A 3.5 kg battery slides into a cart from the rear and plugs itself in at the far end. It runs on two of these, one near each side. Heights count from the base plate's top, distances across from the bay's middle.

- Battery: an aluminium case, 81 mm wide. Its underside must run at 20 mm to meet the plug.
- It comes in over a sheet-steel sill at 18.5 mm. The sill's inner face is 1 mm behind the plate's rear edge.
- Support is needed from that edge to about 255 mm further in.
- Room across: wiring takes the floor up to 24 mm from the middle, and the bay's side plate stands at 42 mm.
- The plate is 8 mm aluminium and can be tapped.
- No grease; dust gets in. The load is about 17 N each.
- 400 a year.

Acetal slides dry on aluminium without scoring it, and 17 N barely wear it. The section is a plain rectangle, so I saw it from strip, 15 mm wide and 20 mm high, and mill only the holes and the ramp. It fits between wiring and side plate with 3 mm over, and is 257.5 mm long.

A square end at 20 mm would stand 1.5 mm above the sill and catch the case. The last 25 mm therefore slope down by 3 mm to 17 mm, below the sill, and the case rides up as it goes in.

Three M5 screws, 100 mm apart, hold the rail to the plate. Their heads sit in counterbores 9 mm across and 6 mm deep, 1 mm below the running face, so the case never touches them. Under each head 14 mm of acetal remain.

The part in FreeCAD (millimetres):

```python
"""Bay rail. x = 0 is the rail's own middle, 32.5 mm from the bay's; y = 0 is the middle screw, with the sill toward +y; z = 0 is the base plate's top."""

import FreeCAD as App
import Part
from FreeCAD import Vector

LENGTH = 700
SHEET = 1.5
WALL_Y = LENGTH / 2 - SHEET
WELD_PLAY = 1
BASE_Y = WALL_Y - WELD_PLAY
RAIL_H = 20
BAY_Y = 202
BAY_L = 224
BAY_SCREW_PITCH = 100
RAIL_W = 15
RAIL_BORE = 9
RAIL_BORE_DEEP = 6
RAMP_L, RAMP_DROP = 25, 3  # the rails begin below the hatch's sill
CLEAR = {3: 3.4, 4: 4.5, 5: 5.5, 6: 6.6}  # clearance holes

BAY_END = BASE_Y - BAY_Y

points = [(-BAY_L / 2, 0), (BAY_END, 0), (BAY_END, RAIL_H - RAMP_DROP), (BAY_END - RAMP_L, RAIL_H), (-BAY_L / 2, RAIL_H)]
profile = Part.makePolygon([Vector(-RAIL_W / 2, y, z) for y, z in [*points, points[0]]])
rail = Part.Face(profile).extrude(Vector(RAIL_W, 0, 0))
for k in (-1, 0, 1):
    y = k * BAY_SCREW_PITCH
    hole = Part.makeCylinder(CLEAR[5] / 2, RAIL_H + 2, Vector(0, y, -1))
    bore = Part.makeCylinder(RAIL_BORE / 2, RAIL_BORE_DEEP + 1, Vector(0, y, RAIL_H - RAIL_BORE_DEEP))
    rail = rail.cut(hole).cut(bore)

result = rail
Part.show(result)
```
